- Collar that fills the gap between a robot's chest covers and its turning shoulder. One on each side.
- Datum: shoulder axis, and the outer face of the plate that holds the joint.
- The joint's turning flange is 82 mm across. Its seam with the arm lies 24.5 mm out from the plate; the arm turns ±178° at up to 180°/s.
- Opening in the chest covers: an arc of 50.4 mm radius centred 6 mm above the axis, and one of 12.4 mm radius centred 95 mm below it, joined by tangents.
- The plate has two M3 threads, 65 mm below the axis and 12 mm to either side.
- Nothing may rub on the arm. Knocks only.
- 200 a year, indoors, visible.

Both shoulders can share one piece if it is the same front and back, so the cowl is symmetrical and is simply turned round for the other side. It is printed in PA12, which forms the deep screw wells without tooling, then sanded and painted.

The outline follows the chest opening with a 0.4 mm gap. The cowl is 24 mm deep and stops 0.5 mm short of the seam, so the arm turns past its face. An 83.5 mm hole leaves 0.75 mm round the flange. Wall and face are 3 mm, and the outer edge is rounded by 4 mm.

Two 10 mm bosses stand on the plate at the given threads. The screw heads sit 2.5 mm above the plate, at the foot of 6.4 mm wells that are open to the outside. Further than 20 mm from the middle, the foot is cut back by 3 mm.

CAD program (CadQuery, mm):

```python
"""Shoulder cowl. The black collar round the left shoulder; turned round, the right.

x runs outward, y to the back and z up from the robot's floor. The shoulder axis lies along x at y = 0, z = 1367; the plate's outer face is at x = 106.5."""

import math
import cadquery as cq

SHOULDER_X, SHOULDER_Z = 190, 1367
TOP_Z = 1680
WALL = 3  # of covers
FAR = 600  # reaches past any piece


def polar(radius, degrees):
    return radius * math.cos(math.radians(degrees)), radius * math.sin(math.radians(degrees))


def lever(plane, r0, y0, r1, y1):
    """Two circles on the y axis, joined by their tangents."""
    lean = math.degrees(math.asin((r0 - r1) / (y1 - y0)))
    (a, b), (c, d) = polar(r0, lean), polar(r1, lean)
    return (
        plane.moveTo(a, y0 + b)
        .lineTo(c, y1 + d)
        .threePointArc((0, y1 + r1), (-c, y1 + d))
        .lineTo(-a, y0 + b)
        .threePointArc((0, y0 - r0), (a, y0 + b))
        .close()
    )


SCREW_CLEAR, SCREW_WELL = 3.4, 6.4
BOSS, BOSS_FLOOR = 10, 2.5  # of covers, for M3 screws

RIM = 82  # of the output flange, and of the links on both sides
RIM_TOP = 5
SEAT = -19.5  # bears on the link
COLLAR = 59
ARM_X = SHOULDER_X - COLLAR - RIM_TOP  # the plane of the first arm joint
ARM_SEAT_X = ARM_X + SEAT
COWL_SCREWS = [(y, 1302) for y in (-12, 12)]


def armhole(start, inset):
    plane = cq.Workplane("YZ", origin=(start, 0, 0))
    return lever(plane, 12 - inset, 1272, 50 - inset, SHOULDER_Z + 6)


face = ARM_X + RIM_TOP - 0.5
skin = armhole(ARM_SEAT_X, 0).extrude(face - ARM_SEAT_X).faces(">X").edges().fillet(4)

# At each fixing a boss reaches in, with a deep seat for the screw.
bosses = cq.Workplane("YZ", origin=(ARM_SEAT_X, 0, 0)).pushPoints(COWL_SCREWS).circle(BOSS / 2).extrude(150)
room = armhole(0, WALL).extrude(face - WALL).cut(bosses)
head_seat = ARM_SEAT_X + BOSS_FLOOR
wells = cq.Workplane("YZ", origin=(head_seat, 0, 0)).pushPoints(COWL_SCREWS).circle(SCREW_WELL / 2).extrude(150)
holes = cq.Workplane("YZ").pushPoints(COWL_SCREWS).circle(SCREW_CLEAR / 2).extrude(head_seat + 1)
shell = skin.cut(room).cut(wells).cut(holes)

joint = cq.Workplane("YZ", origin=(0, 0, SHOULDER_Z)).circle((RIM + 1.5) / 2).extrude(FAR)
sides = (
    cq.Workplane("YZ")
    .pushPoints([(side * (20 + FAR) / 2, TOP_Z / 2) for side in (1, -1)])
    .rect(FAR - 20, TOP_Z)
    .extrude(ARM_SEAT_X + 3)
)

result = shell.cut(joint).cut(sides)
```
